- Needed: 100 a year, two per robot, one each side of the middle.
- A mast sinks into a well at the front of an inspection robot. The pair closes the well so that nobody can reach the moving mast.
- Datum: floor under the drive axle; x forward, y sideways, z up.
- Fixed rail: front face at x = 51, 30 mm wide about y = 99, with a slot for M5 nuts.
- Mast: fills the well to x = 101 and y = 80.
- In front: a clamp on the head passes at x = 109. It hangs on a 6 mm fin in the middle, which needs an 8 mm gap, no wider.
- Body shell: begins at y = 85.5, ahead of the rail.
- Height: chassis at z = 124; guide plates cover the rail from z = 893. The robot's deck hides everything below about z = 165.
- Top edge: a plastic wedge, a separate part, stands 60 mm high on each guard and sheds a finger from under the descending clamp. Its tongue is glued behind the sheet's top 20 mm, and its back lies at x = 102.5.
- Load: a hand leaning with 30 N over 100 mm of height.

There are 8 mm between the mast's face and the passing clamp, and the guard has to live in it. One 3 mm sheet does: its front lies from x = 104.5 to 107.5, leaving 3.5 mm to the mast and 1.5 mm to the clamp.

Laser-cut and folded 5052 makes it in one piece with two bends and three flats: a flange on the rail, a side at y = 82 to 85, and the front. The front reaches to 4 mm from the middle, so a pair leaves the 8 mm gap. Under a leaning hand its free edge gives 30 × 78³ / (3 × 70,000 × 225) = 0.3 mm, and the side's bending adds 30 × 78² × 53.5 / (70,000 × 225) = 0.6 mm, well within the gap to the mast, and within the 1.5 mm that the wedge leaves at the top.

Three cross slots, 8 × 5.5 mm, let the fitter set the 8 mm gap with a gauge. The sheet runs from z = 155, under the deck, to z = 885. The gap thus runs out below the deck, with no closed end against which a finger could be sheared. The bare top edge is not safe: the clamp comes down 1.5 mm in front of it and would shear a finger there, so the mast must not be driven until both wedges are glued on.

The part in CadQuery (millimetres):

```python
"""Mast guard."""

import cadquery as cq

POST, POST_Y = 30, 99
SIDE_RAIL_X = 36
MAST_HALF = 80
FIN_SLOT = 8
GUARD_X = 104.5
GUARD_Y = MAST_HALF + 2
GUARD_T = 3
GUARD_Z = (155, 885)
GUARD_SCREWS_Z = (190, 520, 850)

x = SIDE_RAIL_X + POST / 2

# two of these close the mast's well; the slot between them runs out under the nose, so no edge lies across it
part = (
    cq.Workplane("XY", origin=(0, 0, GUARD_Z[0]))
    .polyline([
        (x, POST_Y + 15),
        (x, GUARD_Y),
        (GUARD_X, GUARD_Y),
        (GUARD_X, FIN_SLOT / 2),
        (GUARD_X + GUARD_T, FIN_SLOT / 2),
        (GUARD_X + GUARD_T, GUARD_Y + GUARD_T),
        (x + GUARD_T, GUARD_Y + GUARD_T),
        (x + GUARD_T, POST_Y + 15),
    ])
    .close()
    .extrude(GUARD_Z[1] - GUARD_Z[0])
)

# bends: inner radius GUARD_T, outer radius 2 * GUARD_T
for u, v, r in [
    (x, GUARD_Y, 2 * GUARD_T),
    (x + GUARD_T, GUARD_Y + GUARD_T, GUARD_T),
    (GUARD_X, GUARD_Y, GUARD_T),
    (GUARD_X + GUARD_T, GUARD_Y + GUARD_T, 2 * GUARD_T),
]:
    corner = cq.selectors.NearestToPointSelector((u, v, sum(GUARD_Z) / 2))
    part = part.edges("|Z").edges(corner).fillet(r)

# slots to set the gap by a gauge
slots = (
    cq.Workplane("YZ", origin=(x, 0, 0))
    .pushPoints([(POST_Y, z) for z in GUARD_SCREWS_Z])
    .rect(8, 5.5)
    .extrude(GUARD_T)
    .edges("|X")
    .fillet(2.6)
)

result = part.cut(slots)
```
